Three spur gears run on the outside of a wheel's side plate, close to a wet, gritty floor. Enclose them and keep their grease in.

Datum: the wheel axis at the plate's outer face; x along the plate, which runs from −49 to 114 mm, and from 29 mm below the axis to 33 mm above it.

- Wheel gear at x = 0, 52 mm over the tips; its shaft ends 20 mm out, with a 21 mm circlip.
- Idler at x = 43, 42 mm over the tips; its 10 mm pin ends 20 mm out.
- Pinion at x = 79, 38 mm over the tips; its 20 mm washer ends 19.5 mm out.
- All gears lie between 2 and 16 mm out.
- M4 threads in the plate at x = −33 and 107.

The floor is 45 mm below the axis. The whole unit swivels about a vertical axis 104 mm behind the datum face, at x = 0, inside a hole of 174 mm radius. 800 a year.

The swivel hole is what limits depth. At the plate's far end, x = 114, it allows √(174² − 114²) − 104 = 27 mm. I make the cover 24 mm deep.

The pocket is 18 mm deep, 2 mm past the gears. Only the shaft end, pin and washer go further, so each gets a local recess in the 6 mm floor: 28, 10.2 and 22 mm in diameter. That keeps the rest of the floor thick.

The pocket follows the gears with 1.5 to 4 mm of room, so little grease fills it. At 60 mm high, the cover keeps 2.5 mm of wall round the largest gear and stays 15 mm above the floor.

It is milled from 6061 aluminium, which resists the wet and needs no die. Two counterbored M4 screws hold it, one beyond each end of the pocket.

I bed the rim on the plate in an unbroken bead of silicone sealant, laid inside both screws before the cover goes on. A dry joint wouldn't do: under the largest gear only 1.5 mm of the rim meets the plate, whose lower edge is 1 mm higher than the cover's, so grease would creep out there and water in. What squeezes out into that 1 mm step stays there as a fillet. Both faces are wiped free of grease first, and a cover that has been off gets a new bead.

The model, in FreeCAD:

```python
"""Gear cover."""

import FreeCAD as App
import Part
from FreeCAD import Vector

WHEEL_D = 90
AXLE_Z = WHEEL_D / 2
SIDE_TO = 114
SIDE_BOTTOM = 16
GEAR_MODULE = 2
WHEEL_GEAR = 24
IDLER = 19
PINION = 17
IDLER_Y = GEAR_MODULE * (WHEEL_GEAR + IDLER) / 2
MOTOR_Y = IDLER_Y + GEAR_MODULE * (IDLER + PINION) / 2
IDLER_PIN = 10
COVER_FROM, COVER_T, COVER_POCKET, COVER_SCREWS = -40, 24, 18, (-33, 107)
PINION_WASHER = (20, 3.5)
CLEARANCE = {3: 3.4, 4: 4.5, 5: 5.5, 6: 6.6, 8: 9, 10: 11}
COUNTERBORE = {4: 8, 5: 10, 6: 11, 8: 14.5, 10: 17.5}


def drilled(point, d, depth):
    """Cutter for a blind hole that goes up from point."""
    return Part.makeCylinder(d / 2, depth, point)


def counterbored(point, d, head, depth):
    """Cutter for a counterbored screw hole that goes down from point."""
    down = Vector(0, 0, -1)
    bore = Part.makeCylinder(COUNTERBORE[d] / 2, head, point, down)
    return bore.fuse(Part.makeCylinder(CLEARANCE[d] / 2, depth, point, down))


def tip_radius(teeth):
    return GEAR_MODULE * (teeth + 2) / 2


def make_gear_cover():
    """Its rim is bedded on the side plate in silicone sealant."""
    width = 2 * (AXLE_Z - SIDE_BOTTOM) + 2
    cover = Part.makeBox(SIDE_TO - COVER_FROM, width, COVER_T, Vector(COVER_FROM, -width / 2, 0))
    cover = cover.makeFillet(14, [e for e in cover.Edges if e.BoundBox.ZLength > COVER_T / 2])

    r = tip_radius(IDLER) + 2
    slot = Part.Wire([
        Part.LineSegment(Vector(0, -r, 0), Vector(MOTOR_Y, -r, 0)).toShape(),
        Part.Arc(Vector(MOTOR_Y, -r, 0), Vector(MOTOR_Y + r, 0, 0), Vector(MOTOR_Y, r, 0)).toShape(),
        Part.LineSegment(Vector(MOTOR_Y, r, 0), Vector(0, r, 0)).toShape(),
        Part.LineSegment(Vector(0, r, 0), Vector(0, -r, 0)).toShape(),
    ])
    room = Part.makeCylinder(tip_radius(WHEEL_GEAR) + 1.5, COVER_POCKET)
    room = room.fuse(Part.Face(slot).extrude(Vector(0, 0, COVER_POCKET))).removeSplitter()
    cover = cover.cut(room)

    cover = cover.cut(drilled(Vector(0, 0, COVER_POCKET), 28, 3.5))
    cover = cover.cut(drilled(Vector(IDLER_Y, 0, COVER_POCKET), IDLER_PIN + 0.2, 4))
    cover = cover.cut(drilled(Vector(MOTOR_Y, 0, COVER_POCKET), PINION_WASHER[0] + 2, 3))
    for x in COVER_SCREWS:
        cover = cover.cut(counterbored(Vector(x, 0, COVER_T), 4, 7, COVER_T))
    return cover.removeSplitter()


result = make_gear_cover()
Part.show(result)
```
